Under each half of a foam glider's wing a servo arm hangs in the open, and something beside it has to take the belly landing: 40 N upwards. Measured from the point where the servo's shaft leaves its case, the arm with its rod end reaches 16 mm down and 7 mm outboard and swings 45° fore and aft, the wing's skin is 6.5 mm down and the ground must be met at 24.5 mm down. The foam panel is about 22 mm thick there and shouldn't be pressed beyond 0.15 MPa. Grass, stones and a parked car at 60 °C are normal, and 600 pieces are needed a year.

The landing load has to pass from a small contact point into soft foam. The guard is a 3 mm plate of PETG, which stands the hot car, ending in an arch of 19 mm radius that slides over grass. A half-round window of 12.5 mm radius leaves a rim 5.5 mm deep at the bottom. Even taken as a straight beam of 25 mm, it sees 40 × 25 / 4 = 250 N mm on 15 mm³, or 17 MPa.

A tongue goes 10 mm into the foam beyond the flange, and its top corners are chamfered 3 mm to start it in the slot. The flange is 8 mm wide and 38 mm long. Flange and tongue end together bear on about 400 mm², so the foam sees 0.1 MPa.

The flange is on the outboard side only, which leaves the arm's side clear. It also leaves the inboard face flat for printing, with the layers in the plane of the load. The shape is symmetrical fore and aft, so one guard fits both sides.

The model, in CadQuery:

```python
"""Guard. An arch that takes the landing beside the servo arm.

x points outboard and z up. The origin is 13 mm outboard of the point where the servo's shaft leaves its case, and 5.5 mm below it."""

import cadquery as cq

GUARD_R = 19
GUARD_WINDOW_R = 12.5
GUARD_THICK = 3
GUARD_FLANGE_W, GUARD_FLANGE_THICK, GUARD_TONGUE, GUARD_CHAMFER = 8, 2, 10, 3

top = GUARD_FLANGE_THICK + GUARD_TONGUE

plate = (
    cq.Workplane("YZ")
    .moveTo(-GUARD_R, 0)
    .threePointArc((0, -GUARD_R), (GUARD_R, 0))
    .lineTo(GUARD_R, top - GUARD_CHAMFER)
    .lineTo(GUARD_R - GUARD_CHAMFER, top)
    .lineTo(-GUARD_R + GUARD_CHAMFER, top)
    .lineTo(-GUARD_R, top - GUARD_CHAMFER)
    .close()
    .extrude(GUARD_THICK)
)

window = (
    cq.Workplane("YZ")
    .moveTo(-GUARD_WINDOW_R, -1)
    .threePointArc((0, -1 - GUARD_WINDOW_R), (GUARD_WINDOW_R, -1))
    .close()
    .extrude(GUARD_THICK)
)

flange = cq.Workplane("XY").box(
    GUARD_THICK + GUARD_FLANGE_W, 2 * GUARD_R, GUARD_FLANGE_THICK, centered=(False, True, False)
)

guard = plate.cut(window).union(flange)

result = guard
```
